An MPO fibre plug snaps into this piece in the nose of an optical module. Measure x from the module's ferrule face toward the plug, in mm; all sizes are centred on the port's axis.
- Shells: groove x -6.0 to -4.3, 11.5 wide, 3.2 high; passage 8.8x4.8 in front of it; chamber from x -3.0, 11.9 wide, 7.05 high; the nose ends at x 10.7.
- At the sides, from x 0 to 6.1, the shells leave a height of 2.8. The room there is 11.9 wide, and 12.4 from x 4.7 on.
- From x 6.1 to its end the nose opens to 13.2x7.8, for the spread catches and the plug's sleeve.
- Ferrule: 6.4x2.5, floating by 0.1 all round.
- Plug: nose 9.7x5.0, with a key 2.5 wide toward the heat side. It is caught at x 8.3, behind a neck 8.4 wide. Its sleeve then slides over the catches from outside.
- A tug of 50 N on the cable must end in the shells.
- 200,000 a year, 0–70 °C.

Snapping and guiding belong in one plastic piece here, since the catches have to flex. I mould it in PBT-GF30, parted through the latches, with one slide for the socket and the ferrule's window.

Two latches, 0.8 mm thick and 2.4 mm high, reach from a root wall at x -1.4 to their barbs at x 8.3. The plug spreads each by 0.65 mm. Over 9.7 mm that strains the root by 3 x 0.8 x 0.65 / (2 x 9.7²) = 0.8%, and a 0.5 mm radius eases the corner. The tips are chamfered for the plug's sleeve, which then locks them.

Plates above and below guide the plug's nose, and a keyway 2.6 mm wide admits it only one way up. A tug runs from the latches through a neck of 8.6 x 4.6 mm into a flange 1.5 mm thick. The flange bears on 7.5 mm² of shell, at 7 MPa.

The part in FreeCAD (millimetres):

```python
"""Receptacle. About the port's axis, from the ferrule's face. The key is toward the heat face; the plug's sleeve locks the latches."""

import math

import FreeCAD as App
import Part
from FreeCAD import Vector

END_DRAFT = 1
PLAY = 0.1
OPTICAL_X, CATCH = 81.3, 8.3  # the ferrule's face, and from there to the latches' catch
PLUG_W = 9.7
PLUG_H = 5.05
KEY_W = 2.6
BARB_GAP = 8.4
FERRULE = (8, 6.4, 2.5)
FERRULE_FLANGE = (2, 7, 3)
PORT_WALL = 0.8
FERRULE_X = OPTICAL_X - FERRULE[0]
FLANGE_X, FLANGE, NECK = FERRULE_X + FERRULE_FLANGE[0] + PLAY, (1.5, 11.3, 3), (8.6, 4.6)
ROOT, ROOT_T, GUIDE_L = -1.4, 1, 7.5  # the wall that latches and guides stand on, from the ferrule's face
LATCH_H = 2.4
LATCH_R = 0.5
BARB_L = 2.2
TIP_CHAMFER = (0.9, 0.5)

ORIGIN = Vector(0, 0, 0)
X, Y, Z = Vector(1, 0, 0), Vector(0, 1, 0), Vector(0, 0, 1)

back, high, wide, tip = FLANGE_X - OPTICAL_X, PLUG_H / 2 + PORT_WALL, PLUG_W / 2 + PORT_WALL, CATCH + BARB_L
foot = ROOT - ROOT_T / 2

# the wall narrows from its middle toward both ends
draft = high * math.tan(math.radians(END_DRAFT))
half = Part.makeWedge(
    foot - ROOT_T / 2, 0, -wide, -wide + draft, foot - ROOT_T / 2 + draft,
    foot + ROOT_T / 2, high, wide, wide - draft, foot + ROOT_T / 2 - draft,
)
port = half.rotated(ORIGIN, X, 90).fuse(half.rotated(ORIGIN, X, -90)).removeSplitter()
flange = Part.makeBox(*FLANGE, Vector(back, -FLANGE[1] / 2, -FLANGE[2] / 2))
neck = Part.makeBox(foot - back, *NECK, Vector(back, -NECK[0] / 2, -NECK[1] / 2))

# the plates that guide the plug
guide_y = BARB_GAP / 2 - PLAY
profile = [
    (foot, PLUG_H / 2 - 0.01), (GUIDE_L - 0.5, PLUG_H / 2 + 0.08), (GUIDE_L, PLUG_H / 2 + 0.3),
    (GUIDE_L, high + PLAY), (foot, high + PLAY),
]
outline = Part.makePolygon([Vector(x, -guide_y, z) for x, z in profile + profile[:1]])
guide = Part.Face(outline).extrude(Y * (2 * guide_y))
key = Part.makeBox(GUIDE_L - ROOT, KEY_W, high + 1, Vector(ROOT, -KEY_W / 2, -high - 1))

# the latches, rounded at the root, with lead-ins for the plug and its sleeve
inner, root = PLUG_W / 2, ROOT - 0.05
bottom = -LATCH_H / 2
bend = LATCH_R * (1 - math.sqrt(0.5))
arc = Part.Arc(
    Vector(root, inner - LATCH_R, bottom),
    Vector(root + bend, inner - bend, bottom),
    Vector(root + LATCH_R, inner, bottom),
).toShape()
points = [
    Vector(x, y, bottom)
    for x, y in [
        (root + LATCH_R, inner),
        (CATCH - 0.25, inner),
        (CATCH + 0.25, BARB_GAP / 2),
        (CATCH + 0.9, BARB_GAP / 2),
        (tip, inner),
        (tip, wide - TIP_CHAMFER[1]),
        (tip - TIP_CHAMFER[0], wide),
        (foot, wide),
        (foot, inner - 0.6),
        (root, inner - 0.6),
        (root, inner - LATCH_R),
    ]
]
outline = Part.Wire([arc] + Part.makePolygon(points).Edges)
latch = Part.Face(outline).extrude(Z * LATCH_H)

# the window in which the ferrule floats
window_w, window_h = FERRULE[1] + 2 * PLAY, FERRULE[2] + 2 * PLAY
flare = 2 * (ROOT - back) * math.tan(math.radians(0.6))


def opening(x, w, h):
    corners = [(-w / 2, -h / 2), (w / 2, -h / 2), (w / 2, h / 2), (-w / 2, h / 2), (-w / 2, -h / 2)]
    return Part.makePolygon([Vector(x, y, z) for y, z in corners])


window = Part.makeLoft(
    [opening(back, window_w, window_h), opening(ROOT, window_w + flare, window_h + flare)],
    True,  # solid
    True,  # ruled
)

result = port.multiFuse([flange, neck, guide, guide.mirror(ORIGIN, Z)]).removeSplitter()
result = result.cut(key)
result = result.multiFuse([latch, latch.mirror(ORIGIN, Y)]).removeSplitter()
result = result.cut(window).removeSplitter()
Part.show(result)
```
